- Function: slides in an exoskeleton's upper thigh tube, to set the distance from hip to knee anywhere from 370 to 490 mm.
- Knee housing: 25 mm socket, 50 to 84 mm above the knee axis; bonded, with an M5 cross bolt 68 mm above that axis and parallel to it.
- Upper tube: bore 25 mm, ends 260 mm below the hip axis. A clamp squeezes its last 12 mm onto this part.
- An M5 bolt crosses the upper tube's bore 72 mm below the hip; stay clear of it.
- Key screw: 4 mm point, 226 mm below the hip, on the side toward the leg. Its tip stands 10.35 mm from the tube's axis. It must stop rotation and end the travel both ways.
- Keep at least 50 mm of overlap at full length.
- Peak loads: 123 Nm bending about the knee axis and 97 Nm twist, shared with the clamp.
- 200 a year, used indoors and in light rain.

At the longest setting the upper tube ends 230 mm above the knee. A length of 240 mm from the socket's floor brings this tube to 290 mm, so 60 mm overlaps. At the shortest setting its top still lies 5.5 mm below the hip-side bolt.

I saw it from drawn 7075 and grind it to 24.9 mm, which leaves 0.1 mm of play. The 17 mm bore gives a wall of almost 4 mm. Bending makes 123,000 / 1,186 = 104 MPa.

The key screw needs a 124 mm keyway: 120 mm of travel plus its own point. It is 4.2 mm wide and blind, with 1.7 mm of wall under it. The section stays closed, and full twist gives 97,000 / (2 × 345 × 1.7) = 83 MPa of shear there. A slot right through would open the section and raise that to about 300 MPa.

The keyway faces along the knee axis, on the neutral line in bending. Hard anodising protects the sliding face.

The part in CadQuery (millimetres):

```python
"""Thigh inner tube. y runs up from its lower end, which stands 50 mm above the knee axis; z points away from the leg."""

import cadquery as cq

THIGH_RANGE = (370, 490)
KNEE_SOCKET = (50, 84)
KNEE_BOLT = 68
INNER_D = 25
INNER_BORE = 17
TUBE_PLAY = 0.1
THIGH_TUBE = (55, 260)
THIGH_INNER_LENGTH = 240
COLLAR_LENGTH = 44
TUBE_CLAMP_H = 12
KEY_FROM_END, DOG_D, DOG_SLOT_W = TUBE_CLAMP_H + COLLAR_LENGTH / 2, 4, 4.2
DOG_SLOT_DEPTH = 2.3
CLEAR = {3: 3.4, 4: 4.5, 5: 5.5, 6: 6.6}


def dog_travel(link_range, tube_span, foot):
    """Where the key screw stands above the inner tube's lower end, on the shortest and the longest link."""
    return [length - foot - tube_span[1] + KEY_FROM_END for length in link_range]


length = THIGH_INNER_LENGTH
dog = dog_travel(THIGH_RANGE, THIGH_TUBE, KNEE_SOCKET[0])

tube = (
    cq.Workplane("XZ")
    .circle((INNER_D - TUBE_PLAY) / 2)
    .circle(INNER_BORE / 2)
    .extrude(-length)
)

# the keyway lies on the neutral axis, toward the leg
keyway = (
    cq.Workplane("XY", origin=(0, sum(dog) / 2, DOG_SLOT_DEPTH - INNER_D / 2))
    .slot2D(dog[1] - dog[0] + DOG_D, DOG_SLOT_W, 90)
    .extrude(-DOG_SLOT_DEPTH)
)

bolt_hole = (
    cq.Workplane("XY", origin=(0, KNEE_BOLT - KNEE_SOCKET[0], 0))
    .circle(CLEAR[5] / 2)
    .extrude(INNER_D / 2, both=True)
)

result = tube.cut(keyway).cut(bolt_hole)
```
